Between the flight board of a toy quadcopter and the pouch cell beneath it there is a 1.4 mm gap, and this part must hold the 2.9 g cell there through crashes without hard points pressing on it. Measured from the centre of the pouch's upper face, which is 14 mm (x) by 14.8 mm (y) with edges rounded to 1.5 mm, a switch case as deep as the gap begins at x 7.05 mm, and two 0.7 mm leads cross the face and start to bend down at y 5.8 mm. Parts on the board stand up to 0.8 mm into the gap, the pouch swells with age, and 200,000 are needed yearly.

A hard spacer would press the board's parts into the pouch, so I use double-sided foam tape, which yields round them and sticks to both faces. It is 2 mm thick as cut and squeezed to 1.4 mm, so it stays in contact over the pouch's flat face. Over the highest parts it still has 0.6 mm, and it gives way as the pouch swells.

The 13.8 mm length covers nearly the whole pouch and stops 0.15 mm short of the switch case. The 12 mm width ends about where the leads bend down, so they are not forced over a foam edge. The outline is a plain rectangle with 2.5 mm corners, cut by a steel-rule die.

The model, in build123d:

```python
"""Cell pad."""

from build123d import *

PAD_L, PAD_W, PAD_T, PAD_CORNER_R = 13.8, 12, 2, 2.5  # foam over the pouch, as cut; it is squeezed to the gap

with BuildPart() as part:
    with BuildSketch():
        RectangleRounded(PAD_L, PAD_W, PAD_CORNER_R)
    extrude(amount=PAD_T)

result = part.part
```
